Two fixed sleeves hang below a flat plate in a robot's steering: a pivot sleeve and, 22 mm from it, a stop sleeve. Each needs a distance piece to hold it at the right height, 1000 pieces a year.

From the plate's underside down to the end of either sleeve is 12.8 mm. An M5 screw runs up through sleeve, distance piece and plate, done up to about 2.5 N m. The sleeve's end that presses on the piece is a ring of only 24 mm². A steel lever 2 mm thick turns on the pivot sleeve just below the piece, which must keep it from riding up.

The worst sideways pull is 530 N, in effect 19 mm below the plate. The piece must not rock.

Rocking is what matters here. The pull tips the piece with 530 N x 19 mm = 10.1 N m. The screw clamps with about 2500 N, and on a base 17 mm across inside its chamfer that resists 2500 N x 8.5 mm = 21 N m, twice what is needed. At 18 mm the two pieces still stand 4 mm apart.

A plain cylinder does the job, turned from 6061-T6 bar and faced at both ends, so that it stands square and its length of 12.8 mm sets the lever's height. The wide lower face also stops the lever from riding up. The sleeve's ring presses on it with about 100 MPa, well under what this alloy yields at.

The bore is 5.1 mm, close on the M5 screw, so that the sleeve stays where the plate's hole puts it. Edges are chamfered 0.5 mm.

The part in build123d (millimetres):

```python
"""Idler post."""

from build123d import *

PLATE = 2
BAR = 3
M5_HOLE = 5.1  # close and bare, as each M5 screw is a pivot's pin
END_PLAY = 0.4
ARM_Z = 63.5
SPINE_Z = 95
BALL_WIDTH = 8
THIN_NUT = 2.5
CRANK_Z = ARM_Z + BAR + BALL_WIDTH + THIN_NUT
STEERING_PLATE_Z = SPINE_Z - BAR
POST_D, POST_L = 18, STEERING_PLATE_Z - CRANK_Z - PLATE - END_PLAY / 2
UP = (Align.CENTER, Align.CENTER, Align.MIN)

with BuildPart() as post:
    Cylinder(POST_D / 2, POST_L, align=UP)
    chamfer(post.edges().filter_by(GeomType.CIRCLE), 0.5)
    Hole(M5_HOLE / 2)

result = post.part
```
